- Closes the back of a small trout fly reel, carries the shaft's rear bearing and houses a click mechanism.
- Datum: inner face and spool axis; x toward the foot, z (depth) outward.
- Five spacers at radius 30.8 mm, at 90°, 180°, 270° and ±9.5°: spigots 3.26 × 1.2 mm, tapped M2 for M2 × 6 screws with 3 mm heads.
- Spool flange, 54.6 mm across, enters 0.5 mm. Tippet of 0.15 mm must not pass it.
- Bush 9 × 5 mm, from 3.6 to 8.6 mm deep.
- Click parts stand on a floor 3.8 mm deep: a post at (0, −15.7) on a countersunk M2 screw, and pins at (±14, 16) with 3.32 mm press spigots, 2 mm long.
- Nickel silver rim: bore 67.6 mm, lip at 4.5 mm, inner edge rolled inward 0.3 mm.
- Oil cap: M12 × 0.5, seated 5.8 mm deep.
- River water; knocks of 50 N, up to 320 N at a spigot near the foot.
- 300 a year.

The plate must hold bearing, flange recess and rim concentric, so it is turned from aluminium 6061 on both sides, then drilled and reamed on the mill. Black anodising all over keeps the aluminium apart from nickel silver and bronze in the wet.

- **Recess:** 54.84 mm leaves 0.12 mm round the flange, finer than the tippet. It runs on down to the click's floor.
- **Floor:** the 4.5 mm disc alone would leave 0.7 mm under the click. A raised panel, 55 mm across and 1.3 mm high, makes it 2 mm, enough for the pins' spigots and the post screw's countersink.
- **Bearing:** the bush sits in a threaded nipple that also takes the cap. A 0.8 mm ledge stops it, and a 7 mm hole lets oil in.
- **Spacer seats:** 3.3 mm, reamed 1.4 mm deep. 320 N on about 1 mm of spigot is 98 MPa, well under the alloy's yield. 1.6 mm of metal stays under each screw head.
- **Rim:** a chamfer at the inner edge receives the rolled lip.

CAD program (CadQuery, mm):

```python
"""Rear plate."""

import math

import cadquery as cq

RIM_GRIP, RIM_ROLL = 0.09, 0.3  # press fit on the plate, and the edge that is rolled in behind it
PLATE_D = 67.6
PLATE_T = 4.5
FLANGE_GAP = 0.12
CAVITY_DEPTH, PANEL_D, PANEL_H = 3.8, 55, 1.3  # the rear plate houses the click
PILLAR_R, PILLAR_ANGLES, BAR_ANGLE = 30.8, (90, 180, 270), 9.5
SPIGOT_D = 3.3
SEAT_DEPTH = 1.4
PILOT_D, PILOT_DEPTH = 3.1, 1.9  # drilled ahead of the reamer
EDGE = 0.2
M12 = (12, 0.5)
M2_HOLE = 2.15
RELIEF_W = 1.1
RELIEF = 0.35
SCREW_SEAT_D, SCREW_SINK = 3.1, 1
POST_SINK_D = 4.4
SPOOL_D = 54.6
REAR_BUSH_D = 9
REAR_BUSH_L = 5
LEDGE_D = 7
BUSH_PROUD = 0.2  # the rear bush stands above the cavity's floor, so the shim runs on bronze only
NIPPLE_H = 3.6
PAWL_AT = 15.7
ANCHOR_X = 14
ANCHOR_Y = -16
HOLES = [
    (PILLAR_R * math.cos(math.radians(a)), PILLAR_R * math.sin(math.radians(a)))
    for a in (*PILLAR_ANGLES, BAR_ANGLE, -BAR_ANGLE)
]
RECESS_D = SPOOL_D + 2 * FLANGE_GAP
PANEL = PLATE_T + PANEL_H
REAR_SEAT = CAVITY_DEPTH - BUSH_PROUD + REAR_BUSH_L
PAWL = (0, PAWL_AT)
ANCHORS = [(x, ANCHOR_Y) for x in (-ANCHOR_X, ANCHOR_X)]
POST_HOLE, *ANCHOR_HOLES = [(x, -y) for x, y in (PAWL, *ANCHORS)]  # seen from the rear plate's outside


def frame_holes():
    """A spigot's seat on the inner face and a screw head's on the outer, at each pillar and foot bar."""
    return (
        cq.Workplane("XY")
        .pushPoints(HOLES).circle(SPIGOT_D / 2).extrude(SEAT_DEPTH)
        .pushPoints(HOLES).circle(PILOT_D / 2).extrude(PILOT_DEPTH)
        .pushPoints(HOLES).circle(M2_HOLE / 2).extrude(PLATE_T)
        .copyWorkplane(cq.Workplane("XY", origin=(0, 0, PLATE_T)))
        .pushPoints(HOLES).circle(SCREW_SEAT_D / 2).extrude(-SCREW_SINK)
    )


def rear_plate_blank():
    """The turned plate: rim, spool recess, panel and threaded nipple. The inner face is at z = 0."""
    rim_r = (PLATE_D + RIM_GRIP) / 2
    rim_chamfer = 2 * RIM_ROLL + RIM_GRIP / 2
    thread_r = M12[0] / 2
    top = PANEL + NIPPLE_H
    profile = [
        (RECESS_D / 2, 0),
        (rim_r - rim_chamfer, 0),
        (rim_r, rim_chamfer),
        (rim_r, PLATE_T - EDGE),
        (rim_r - EDGE, PLATE_T),
        (PANEL_D / 2 + PANEL_H, PLATE_T),
        (PANEL_D / 2, PANEL),
        (thread_r - RELIEF, PANEL),
        (thread_r - RELIEF, PANEL + RELIEF_W),
        (thread_r, PANEL + RELIEF_W),
        (thread_r, top - RELIEF),
        (thread_r - RELIEF, top),
        (LEDGE_D / 2, top),
        (LEDGE_D / 2, REAR_SEAT),
        (REAR_BUSH_D / 2, REAR_SEAT),
        (REAR_BUSH_D / 2, CAVITY_DEPTH),
        (RECESS_D / 2, CAVITY_DEPTH),
    ]
    return cq.Workplane("XZ").polyline(profile).close().revolve(360, (0, 0, 0), (0, 1, 0))


result = (
    rear_plate_blank()
    .cut(frame_holes())
    .copyWorkplane(cq.Workplane("XY", origin=(0, 0, PANEL)))
    .pushPoints(ANCHOR_HOLES)
    .hole(SPIGOT_D)
    .pushPoints([POST_HOLE])
    .cskHole(M2_HOLE, POST_SINK_D, 90)
)
```
